Fingers and dropped tools must stay off the 48 V studs at the rear of a robot's right side tray, and off the safety controller at the rear of the left one. Distances are behind the robot's centre, then out from its middle. The stretch to cover starts at 142, where another cover ends, and runs to 450. Its inner edge is 298 out, but 178 out behind 268; its outer edge is 424 out, with the rear corner cut off from 450, 214 to 339, 417 and on to 322, 424. Posts can stand at 285, 412; at 424, 212; and at 285, 268. The studs rise 58 mm above the tray. A ribbed turntable disc of 420 mm radius turns above it, 98 mm away at the nearest, and the cover must come off with that disc in place and the outer shell removed. Both sides of the robot need one, so 1000 a year.

I cut it from 3 mm flame-retardant polycarbonate: it insulates, and it can lie over live studs where a metal sheet could short them. It follows the tray's outline with corners of radius 6, and starts 1 mm behind the line at 142. It is flat and has no handed features, so the same piece turned over fits the other side.

Two posts stand outside the disc's 420 radius, at 501 and 474, so a driver reaches them from above; there the cover has 6.6 holes for M6. The third, at 391, is under the disc. It gets a headed post and a keyhole: a slot 7 wide that ends in a 12 hole, 14 further in. With two screws out, the cover slides 14 outward, lifts over the head and draws out sideways. On 80 mm posts it clears the studs by 22 and the disc by 15.

It guards from above only. With the shell off, the 80 mm between tray and cover is open at the sides, and the nearest fuse stud stands 19 in from the outer edge, so there the cover does not keep fingers off. A skirt would have to let the battery's cables in at the rear, and one piece would no longer fit both sides. So I ask the designer of the electrics for a snap-on plastic lid on each fuse holder, bus bar and contactor. It covers studs, nuts and lugs, has slots that fit the cables and a 4 mm hole over each stud for a test probe, and lets no 12 mm finger through. The lids stay inside the tray's edge and at most 62 above the tray, which leaves 18 under the cover. On the left side a finger can still touch the safety controller, though only its plastic case and plug. The battery isolator, which is reached with the shell on, must be off before the shell is lifted, and the studs proved dead before a hand goes in.

CAD program (CadQuery, mm):

```python
"""Service cover. Lies over the fuses, contactors and safety controller. With two screws out it draws sideways from under the disc."""

from math import cos, radians, sin
import cadquery as cq

CLEAR = {3: 3.4, 4: 4.5, 5: 5.5, 6: 6.6, 8: 9, 10: 11}  # ISO 273 clearance holes


def polar(r, angle, centre=(0, 0)):
    return (centre[0] + r * cos(radians(angle)), centre[1] + r * sin(radians(angle)))


SIDE_PILLARS = [(-325, 385), (-114, 350), (115, 400), (285, 268)]
TRAY_COVER_T = 3
SERVICE_POSTS, COVER_SPLIT = [(285, 412), (424, 212)], 142  # all cover screws stand outside the disc; under it, the covers hook on headed posts
KEYHOLE_HEAD, KEYHOLE_SLIDE = 10, 14
TRAY_EDGE = 298
TRAY_OUT = 424

TRAY_TAIL = [(268, TRAY_EDGE), (268, 178), (450, 178), (450, 214), (339, 417), (322, TRAY_OUT)]


def keyhole(spot, way):
    """The post's head passes KEYHOLE_SLIDE along that way."""
    width = CLEAR[6] + 0.4
    slot = (
        cq.Workplane("XY")
        .pushPoints([polar(KEYHOLE_SLIDE / 2, way, spot)])
        .slot2D(KEYHOLE_SLIDE + width, width, way)
        .extrude(TRAY_COVER_T)
    )
    head = (
        cq.Workplane("XY")
        .pushPoints([polar(KEYHOLE_SLIDE, way, spot)])
        .circle((KEYHOLE_HEAD + 2) / 2)
        .extrude(TRAY_COVER_T)
    )
    return slot.union(head)


cover = (
    cq.Workplane("XY")
    .polyline([(COVER_SPLIT + 1, TRAY_EDGE), *TRAY_TAIL, (COVER_SPLIT + 1, TRAY_OUT)])
    .close()
    .extrude(TRAY_COVER_T)
    .edges("|Z")
    .fillet(6)
)
posts = cq.Workplane("XY").pushPoints(SERVICE_POSTS).circle(CLEAR[6] / 2).extrude(TRAY_COVER_T)
cover = cover.cut(posts).cut(keyhole(SIDE_PILLARS[3], -90))

result = cover
```
